We need the outboard half of a two-piece wheel for an outdoor robot, eight a year. Datum: the wheel's middle plane, where the two halves meet back to back, and the wheel's axis.

- Tyre: tubeless, 10 inch, for a 5.5 inch rim. Bead seat 254 mm across; the flange's inner face 70 mm from the datum. The beads are levered on by hand.
- Hub: a 35 mm boss through the centre, and four M8 screws on a 110 mm circle against a 128 mm flange.
- Valve: snap-in, for an 11.5 mm hole, reached from outboard.

At worst the wheel carries 750 N down and 600 N sideways at the ground, 266 mm from the axis, with 100 Nm of drive torque. It must hold air and stand mud and rain.

The tyre fixes the bead seat and flange; the line between them and the hub is mine. At eight a year a pressing tool doesn't pay, so I spin the half from one 2 mm blank of S355, with inner bend radii of 2.5 mm. Steel also welds airtight.

From the bead seat the skin drops 19 mm in radius into a well. One side of the bead can lie there while the other is levered over the flange. At the foot of the well the skin turns away from the middle plane, so two halves back to back leave a groove that is welded all round.

The flat disc lies on the datum, and the four screws clamp 4 mm of steel in all. The centre hole is 35.5 mm, to slip over the boss; the screw holes are 9 mm. The valve hole sits in the well's sloping wall, where its stem points into the open dish. Black paint goes on after welding.

The part in CadQuery (millimetres):

```python
"""Outer rim half."""

import math
import cadquery as cq

RIM_T = 2
RIM_BEND = 2.5
BEAD_D = 254
RIM_W = 140
WHEEL_PCD, WHEEL_BOLTS, HUB_BOSS_D = 110, 4, 35
VALVE_D = 11.5
BEND_R = 2
CLEAR = {2.5: 2.9, 3: 3.4, 4: 4.5, 5: 5.5, 6: 6.6, 8: 9}


def rounded(points):
    """The sketch of a polygon; a third number is that corner's radius."""
    corners = [p[:2] for p in points]
    sketch = cq.Sketch().polygon([*corners, corners[0]])
    for p in points:
        if len(p) == 3:
            sketch = sketch.reset().vertices(cq.selectors.NearestToPointSelector((p[0], p[1], 0))).fillet(p[2])
    return sketch.reset()


def bent(points, t, r=BEND_R):
    """The sketch of sheet t thick that lies to the left of a line of corners, bent at an inner radius r."""
    ways = [(cq.Vector(*b) - cq.Vector(*a)).normalized() for a, b in zip(points, points[1:])]
    lefts = [cq.Vector(-w.y, w.x) for w in ways]

    def shifted(p, v):
        return p[0] + v.x, p[1] + v.y

    near, far = [points[0]], [shifted(points[0], lefts[0] * t)]
    for p, a, b in zip(points[1:-1], lefts, lefts[1:]):
        turns_left = a.cross(b).z > 0
        near.append((*p, r + t * turns_left))
        far.append((*shifted(p, (a + b) * (t / (1 + a.dot(b)))), r + t * (not turns_left)))
    return rounded([*near, points[-1], shifted(points[-1], lefts[-1] * t), *far[::-1]])


RIM_LINE = [(HUB_BOSS_D / 2 + 0.25, 0), (92, 0), (98, 13), (108, 19), (115, 47), (BEAD_D / 2, 53), (BEAD_D / 2, RIM_W / 2), (141, RIM_W / 2), (143, 77)]
VALVE_SEAT = cq.Plane(
    origin=((RIM_LINE[3][0] + RIM_LINE[4][0]) / 2, 0, (RIM_LINE[3][1] + RIM_LINE[4][1]) / 2),
    xDir=(0, 1, 0),
    normal=(RIM_LINE[3][1] - RIM_LINE[4][1], 0, RIM_LINE[4][0] - RIM_LINE[3][0]),
)
valve = True

rim = (
    cq.Workplane("XZ")
    .placeSketch(bent(RIM_LINE, RIM_T, RIM_BEND))
    .revolve(360, (0, 0, 0), (0, 1, 0))
)
rim = rim.cut(
    cq.Workplane("XY")
    .polarArray(WHEEL_PCD / 2, 0, 360, WHEEL_BOLTS)
    .circle(CLEAR[8] / 2)
    .extrude(RIM_T)
)
if valve:
    rim = rim.cut(
        cq.Workplane(VALVE_SEAT)
        .workplane(offset=RIM_T + 1)
        .circle(VALVE_D / 2)
        .extrude(-(RIM_T + 2))
    )

result = rim
```
